The floor closes the 866 mm wide chassis of a pallet shuttle from below, carries 22 kg of battery and electronics at −25 °C and lets their heat out; 200 a year. From the vehicle's centre (x,y in mm), chassis threads M5 lie at (−150/20/190,±426), (−205/293,−350/−180/10/180/350) and (±427,±70/±250), battery feet M6 408×141 about (44,98), two electronics plates' M5 feet 100×136 about (183,±305), chain strips' M5 holes at (±393.5,±40/±215/±390), M12 barrels at (336,100/270) and (−160,±400), and a 16 mm button at (−186,−400). Seven units have M5 pairs along x, 60 apart at (26,−40) round a 30 mm lens, 26 at (88,−40), 30 at (137,−40), 106 at (224,−40) round 68×22 contacts, 76 at (225,399), 106 at (−95,−228) and 126 at (−95,227); 35 mm rollers in 36 mm wide holders pass at (±421,±384.2), and gears within x = ±178 need cover out to y = ±480, short of a moving frame at ±488.

Everything this part must do lies in one plane, so it is a flat 2 mm sheet of DC01, laser-cut without a bend and zinc-plated against condensation. The thin sheet is enough because the battery's feet stand only 45 mm from the rows of chassis screws at x = -205 and 293.

The outline measures 865 x 970 mm. Its corners are cut back to x = 402 beyond y = 365, which leaves 1.5 mm round the rollers and 1 mm beside their holders. Two tongues, 359 mm wide, run out to y = 485 under the gears and stop 3 mm short of the moving frame.

Two rows of fourteen slots, 110 x 6 mm, lie beside the electronics plates and let the heat out. The battery's holes are 8.7 mm for clinch nuts, so its screws go in from above. The contacts have an opening of 74 x 28 mm, 3 mm clear all round, and the lens one of 36 mm.

CAD program (build123d, mm):

```python
"""Floor."""

import math
from build123d import *

PANEL_HOLE = 16.3
CHAIN_08B = dict(pitch=12.7, roller=8.51, inner=7.75, link=11.3, pin=4.45, over=17, plate=11.8, waist=9.4, tooth=7.2)
LANE_RUN = 25.5
PAIR_RUN = 9.5
INNER_Y = LANE_RUN * CHAIN_08B["pitch"]
OUTER_Y = INNER_Y + PAIR_RUN * CHAIN_08B["pitch"]
PAIR_Y = (INNER_Y + OUTER_Y) / 2
SLIDE_AT = (373.5, 215)
SLIDE_SCREW_X = 20
SLIDE_SCREWS_Y = (-175, 0, 175)
CLEARANCE = {3: 3.4, 4: 4.5, 5: 5.5, 6: 6.6, 8: 9, 10: 11}
CLINCH_HOLE = 8.7  # for a clinch nut M6
SENSOR_HOLE = 12.5
PLATE, PARTITION_T, FLOOR_T = 12, 10, 2
SIDE_X = 421
END_Y = 420
LEFT_X, RIGHT_X = -200, 288  # inner faces of the partitions
FLOOR_SCREWS_Y = (-250, -70, 70, 250)
FLOOR_SCREWS_X = (-150, 20, 190)
FLOOR_VENT, FLOOR_VENTS, FLOOR_VENT_PITCH, FLOOR_VENTS_AT = (110, 6), 14, 14, (-20, 335)  # a row of slots beside each mounting plate lets the heat out
FRAME_Y = 500
BRACKET_W = 36
MODULE = 3
PINION_TEETH = 19
GEAR_TEETH = 38
PINION_X = MODULE * PINION_TEETH / 2
MESH = MODULE * (PINION_TEETH + GEAR_TEETH) / 2
DISC_X = PINION_X + MESH
GUARD_T = 1.5
GUARD_Y = FRAME_Y - PLATE - 3
GEAR_GUARD_X = DISC_X + 64
BATTERY_AT = (44, 98)
BATTERY_FEET = (408, 141)
MOUNT_AT = (183, 305)
MOUNT_SCREWS = (100, 136)
FLOOR_UNITS = {"Code reader": ((26, -40), (74, 40, 42)), "Charge fuse": ((88, -40), (40, 24, 26)), "Charge relay": ((137, -40), (44, 36, 40)),
               "Charging block": ((224, -40), (120, 40, 20)), "Precharge unit": ((225, 399), (90, 32, 35)), "Brake chopper": ((-95, -228), (120, 56, 35)),
               "Safety controller": ((-95, 227), (140, 68, 36))}  # place and size
UNIT_SCREW, PAD, PAD_PITCH = 7, (24, 22, 6), 44  # from a unit's end to its thread; the two charging pads
RAIL_SENSORS = ((336, 100), (336, 270))
BRAKE_SOCKETS = ((-160, -400), (-160, 400))
FRONT_RESET = (-186, -400)
Z = Vector(0, 0, 1)


def plate_outline(*corners, radius=4):
    """A flat outline whose corners (x, y) are rounded; a corner (x, y, r) has its own radius."""
    with BuildSketch() as outline:
        Polygon(*[c[:2] for c in corners], align=None)
        for r in {c[2] if len(c) > 2 else radius for c in corners} - {0}:
            fillet([v for v in outline.vertices() if any(math.dist((v.X, v.Y), c[:2]) < 0.01 for c in corners if (c[2] if len(c) > 2 else radius) == r)], r)
    return outline.sketch


def mirrored(half):
    """The right half of an outline, from bottom to top, and its mirror image."""
    return half + [(-c[0], *c[1:]) for c in reversed(half)]


def grid(x, y, dx, dy):
    return [(x + i * dx / 2, y + j * dy / 2) for i in (-1, 1) for j in (-1, 1)]


def lugs(x, y, turn, pitch):
    return [(x + s * pitch / 2 * math.cos(math.radians(turn)), y + s * pitch / 2 * math.sin(math.radians(turn))) for s in (-1, 1)]


def circles(holes):
    """A sketch of holes, given as {diameter: [(x, y), ...]}."""
    with BuildSketch() as pattern:
        for d, centres in holes.items():
            with Locations(*centres):
                Circle(d / 2)
    return pattern.sketch


SIDE_MID_X, END_MID_Y = SIDE_X + PLATE / 2, END_Y + PLATE / 2
LEFT_MID_X, RIGHT_MID_X = LEFT_X - PARTITION_T / 2, RIGHT_X + PARTITION_T / 2
PARTITION_FLOOR_SCREWS = (-350, -180, 10, 180, 350)
SKID_SCREWS = [(s * SIDE_MID_X, y) for s in (-1, 1) for y in FLOOR_SCREWS_Y]
FLOOR_SCREWS = [(x, s * END_MID_Y) for s in (-1, 1) for x in FLOOR_SCREWS_X] + [(x, y) for x in (LEFT_MID_X, RIGHT_MID_X) for y in PARTITION_FLOOR_SCREWS]
MOUNT_FEET = [p for s in (-1, 1) for p in grid(MOUNT_AT[0], s * MOUNT_AT[1], *MOUNT_SCREWS)]
UNIT_FEET = [p for place, size in FLOOR_UNITS.values() for p in lugs(*place, 0, size[0] - 2 * UNIT_SCREW)]
SLIDE_FEET = [(s * (SLIDE_AT[0] + SLIDE_SCREW_X), e * SLIDE_AT[1] + y) for s in (-1, 1) for e in (-1, 1) for y in SLIDE_SCREWS_Y]


def floor_blank():
    """Its two tongues guard the wheel change's gears from below; its corners are cut back for the lane guide rollers."""
    edge_x, edge_y, tongue = SIDE_X + PLATE - 0.5, END_Y + PLATE + 1.5, GEAR_GUARD_X + GUARD_T
    roller_x, roller_y = SIDE_X - BRACKET_W / 2 - 1, PAIR_Y - BRACKET_W / 2 - 1
    rear = [(edge_x, roller_y), (roller_x, roller_y), (roller_x, edge_y), (tongue, edge_y), (tongue, GUARD_Y)]
    with BuildSketch() as blank:
        add(plate_outline(*mirrored([(x, -y) for x, y in reversed(rear)] + rear)))
        add(circles({CLEARANCE[5]: SKID_SCREWS + FLOOR_SCREWS + MOUNT_FEET + UNIT_FEET + SLIDE_FEET, CLINCH_HOLE: grid(*BATTERY_AT, *BATTERY_FEET),
                     SENSOR_HOLE: RAIL_SENSORS + BRAKE_SOCKETS, PANEL_HOLE: [FRONT_RESET], 36: [FLOOR_UNITS["Code reader"][0]]}), mode=Mode.SUBTRACT)
        with Locations(FLOOR_UNITS["Charging block"][0]):
            RectangleRounded(PAD_PITCH + PAD[0] + 6, PAD[1] + 6, 3, mode=Mode.SUBTRACT)
        with Locations([(FLOOR_VENTS_AT[0], s * FLOOR_VENTS_AT[1]) for s in (-1, 1)]), GridLocations(FLOOR_VENT_PITCH, 0, FLOOR_VENTS, 1):
            SlotOverall(*FLOOR_VENT, rotation=90, mode=Mode.SUBTRACT)
    return blank.sketch


with BuildPart() as floor:
    extrude(floor_blank(), FLOOR_T, dir=Z)

result = floor.part
```
